Please design the piece that keeps a motor's front ball bearing in its housing.

Take the bearing's rear face as z = 0, with z away from the bearing. The outer ring is 47 mm outside, and its face is solid from 39 mm outward. The inner ring, up to 29 mm across, turns and must not be touched; nor must the shaft's 26 mm collar behind it. The housing's face lies 0.2 mm below the outer ring's and is 65 mm across. It has three M3 threads on a 54 mm circle, at 90°, 210° and 330°. The motor's winding begins 5 mm behind the bearing, and screw heads need room there too.

The helical pinion pushes the bearing against this piece with up to 690 N. The outer ring must have no end play. It runs dry and warm. Yearly need: 6,000.

A flat ring does the job, stamped from 3 mm S355 and zinc plated. Both faces are alike, so it cannot go in the wrong way round.

The outside is 64 mm, to drop into the 65 mm recess. The bore is 41 mm: the ring lies on 3 mm of the outer ring's solid face and stays 6 mm clear of the inner ring all round. Three 3.4 mm holes take the M3 screws.

The ring rests on the bearing, not on the housing, because the bearing stands 0.2 mm proud. The screws' whole force therefore clamps the outer ring, and the gap need not close. Each screw takes 690 / 3 = 230 N of thrust, less than 4 mm outside the bearing's edge, which hardly bends 3 mm of steel. Low button heads, 1.65 mm high, bring the height to 4.65 mm, inside the 5 mm available.

CAD program (CadQuery, mm):

```python
"""Bearing retainer."""

import math
import cadquery as cq

M3_CLEAR = 3.4
RETAINER_OD, RETAINER_BORE, RETAINER_THICK, RETAINER_CIRCLE = 64, 41, 3, 54
RETAINER_ANGLES = (90, 210, 330)


def polar(radius, degrees):
    return radius * math.cos(math.radians(degrees)), radius * math.sin(math.radians(degrees))


def on_circle(diameter, angles):
    return [polar(diameter / 2, a) for a in angles]


def flat_ring(outside, bore, circle, angles, thick):
    """A flat ring with M3 clearance holes."""
    return (
        cq.Workplane("XY")
        .circle(outside / 2)
        .circle(bore / 2)
        .pushPoints(on_circle(circle, angles))
        .circle(M3_CLEAR / 2)
        .extrude(thick)
    )


result = flat_ring(RETAINER_OD, RETAINER_BORE, RETAINER_CIRCLE, RETAINER_ANGLES, RETAINER_THICK)
```
